Take the vertical axis of an M5 screw as datum, with height zero at the top of the 18 mm rubber bush that it passes. The block joins this screw, which comes from below, to the tail of an ASA robot shell. The tail's inner face stands 34 mm behind the axis at height zero and leans forward by 15° as it rises. A sponge seal fills the space from 30.7 mm behind the axis to the shell, up to height 2.5, and must not be touched. The load is small, 17 N in a 3 g shock, but the screw is undone at each battery change. Two per robot make 200 a year, for outdoor use.

The block has to become part of the shell, so I mill it from the same plastic, ASA: solvent cement then joins the two. At 200 a year a mould isn't worth its cost.

Its rear face leans at 15° with the tail, less 0.1 mm for the cement. That face is 24 mm wide and 18.6 mm long, about 450 mm², so 17 N barely loads it.

Below height 7 the toe is cut back, and the foot ends 27 mm behind the axis. At the seal's top the block still clears it by almost 2 mm.

Undoing the screw again and again would wear a thread in plastic. A hole of 6 × 11 mm from below takes an M5 insert. The foot is 24 mm wide and reaches 9 mm ahead of the axis, which just covers the bush. The top slopes from 14 to 25 mm, leaving about 5 mm of plastic over the hole.

CAD program (build123d, mm):

```python
"""Tail block."""

import math
from build123d import *

def cos(angle):
    return math.cos(math.radians(angle))


def tan(angle):
    return math.tan(math.radians(angle))


SHELL_WALL = 3.3
SKIRT_Z = 141.5
TAIL_Y = 590
TAIL_RAKE = 15
FRAME_Z = 108
TUBE_H = 30
FLOOR_T = 3.04
UNDER_Z = FRAME_Z + TUBE_H
FLOOR_Z = UNDER_Z + FLOOR_T
BLOCK_W, BLOCK_H, BLOCK_TOE, BOND = 24, 25, 7, 0.1
TAIL_BLOCK_Y = 552
BUSH_GAP = 2.5
BLOCK_Z = FLOOR_Z + BUSH_GAP


def outline(points, r=0):
    """A face through (x, y) or (x, y, corner radius)."""
    face = Face(Wire.make_polygon([p[:2] for p in points]))
    face = face if face.normal_at().Z > 0 else -face
    for p in points:
        if radius := p[2] if len(p) > 2 else r:
            face = face.fillet_2d(radius, [min(face.vertices(), key=lambda v: math.dist((v.X, v.Y), p[:2]))])
    return face


def boss(d, z0, z1, points=((0, 0),), on=Plane.XY, mode=Mode.ADD):
    with Locations(*[on * Pos(x, y, z0) for x, y in points]):
        Cylinder(d / 2, z1 - z0, align=(Align.CENTER, Align.CENTER, Align.MIN), mode=mode)


def holes(on, points, d, depth):
    """Holes from the plane `on` into the piece."""
    boss(d, -depth, 0, points, on, Mode.SUBTRACT)


def down(z):
    """Looks down at height z; its y is the piece's -y."""
    return Plane((0, 0, z), x_dir=(1, 0, 0), z_dir=(0, 0, -1))


def tail(z, inset=0):
    return TAIL_Y - (z - SKIRT_Z) * tan(TAIL_RAKE) - inset / cos(TAIL_RAKE)


INSERT_HOLE = (6, 11)  # for an M5 heat-set insert


def leaning_side(reach, lean):
    """Its toe is cut back over the floor's seal."""
    return outline([(-9, 0), (reach - BLOCK_TOE, 0), (reach - BLOCK_TOE * tan(lean), BLOCK_TOE), (reach - BLOCK_H * tan(lean), BLOCK_H), (reach - 14, BLOCK_H), (-9, 14)])


def tail_block_side():
    return leaning_side(tail(BLOCK_Z, SHELL_WALL + BOND) - TAIL_BLOCK_Y, TAIL_RAKE)


side = tail_block_side()

with BuildPart() as p:
    extrude(Plane.XZ * side, BLOCK_W / 2, both=True)
    holes(down(0), [(0, 0)], *INSERT_HOLE)

result = p.part
```
